- Drives a rubber track, and holds the bearings on which the track unit swings.
- Datum: the track's inner edge, on the wheel's axis; distances run outward.
- Track: 20 wide, its inside at radius 24.4. Drive lugs at 7.85 pitch stand in two rows with a 12.4 channel between, centred at 10. They are 1.2 high at the edges and 2.2 at the channel.
- Driving hub: seats at 0, with a spigot 16 across and 2 long. Four M2.5 screws on radius 13.5 reach 4 mm in.
- Two bearings, 6 × 13 × 5, at 4.5 to 9.5 and 13.5 to 18.5.
- An outer bar has a 12 mm boss ending at 19.5, and a ridge that reaches in to 18 at radii 11.5 to 16.
- Loads: 0.22 N m drive; 0.65 N m tilting through the bearings.
- 40 a year; dry floors.

Twenty teeth at a pitch radius of 25 mm give 2π × 25 / 20 = 7.85 mm, the track's pitch. A raised middle 12 mm wide runs in the 12.4 mm channel, and its square sides guide the lugs.

The wheel is filament printed in PETG on its inner face, so the teeth stand upright and bend within the layers. A 37 mm pocket leaves room for the bar's ridge round a 21 mm hub, above a 7 mm web that takes the heat-set inserts.

The bearing seats are reamed to 12.97 mm from both sides, for a press fit on the outer rings. The lower stop shoulder slopes at 45° so that it prints without support. The bearings' middles are 9 mm apart, so 0.65 N m puts 72 N on each: about 1.1 MPa on its seat.

CAD program (build123d, mm):

```python
"""Drive wheel. z = 0 is the inner face, with the recess for the hub's spigot. The raised middle runs between the track's lugs and guides them by its square sides."""

from build123d import *

LEAD_IN = 0.4
PLAY = 0.4  # between a printed face and a true one that slides, turns or is pushed into it
TIGHT = 0.03  # the bearings' seats are reamed so much under size
INSERT_WALL = 0.5
TRACK_W = 20
LUG_H = 1.2
GUIDE_H = 2.2
WHEEL_R = 24.4
TEETH, TOOTH_W = 20, 1.3
POCKET_D, WEB, HUB_D, HUB_END, HUB_EDGE = 37, 7, 21, 19, 1  # hub's end from the wheel's inner face
IDLER_W = 12
PIVOT_BEARING = (6, 13, 5, 8.2)  # 686: bore, outside, width, inner ring
PIVOT_SEATS = (4.5, 13.5)  # the bearings' inner faces, from the wheel's inner face
SHOULDER = 0.8  # that the outer rings stop on; the lower one slopes at 45 degrees so that it prints
STAR_BOSS_D = 16
STAR_SCREW_R = 13.5
STAR_ARMS = 4
STAR_PILOT = 2  # spigot in the wheel
UP = (Align.CENTER, Align.CENTER, Align.MIN)


def bearing_bore(bearing, seats, length, mouth=LEAD_IN, start=0):
    """Half section of a bore that takes a bearing from each end, from its mouth at z = start up."""
    r, low, high = (bearing[1] - TIGHT) / 2, seats[0] + bearing[2], seats[1]
    return [(r + mouth, start), (r, start + mouth), (r, low), (r - SHOULDER, low + SHOULDER), (r - SHOULDER, high), (r, high), (r, length - LEAD_IN), (r + LEAD_IN, length)]


rim, root, edge, recess = WHEEL_R - LUG_H - 0.1, WHEEL_R - GUIDE_H - 0.1, (TRACK_W - IDLER_W) / 2, (STAR_BOSS_D + PLAY) / 2
bore = bearing_bore(PIVOT_BEARING, PIVOT_SEATS, HUB_END, recess - (PIVOT_BEARING[1] - TIGHT) / 2, STAR_PILOT + PLAY / 2)
with BuildPart() as wheel:
    with BuildSketch(Plane.XZ) as section:
        Polygon((rim, 0), (root, edge), (WHEEL_R, edge), (WHEEL_R, TRACK_W - edge), (root, TRACK_W - edge), (rim, TRACK_W),
                (POCKET_D / 2, TRACK_W), (POCKET_D / 2, WEB), (HUB_D / 2, WEB), (HUB_D / 2, HUB_END),
                *bore[::-1], (recess, LEAD_IN), (recess + LEAD_IN, 0), align=None)
        fillet(section.vertices().sort_by_distance((HUB_D / 2, HUB_END))[0], HUB_EDGE)
    revolve(axis=Axis.Z)
    with BuildSketch():
        with PolarLocations(WHEEL_R - 0.05, TEETH):
            Rectangle(GUIDE_H + 1, TOOTH_W, align=(Align.MAX, Align.CENTER))
    extrude(amount=TRACK_W)
    with PolarLocations(STAR_SCREW_R, STAR_ARMS):
        Cylinder(1.25 + INSERT_WALL, WEB - 1.5, align=UP, mode=Mode.SUBTRACT)

result = wheel.part
```
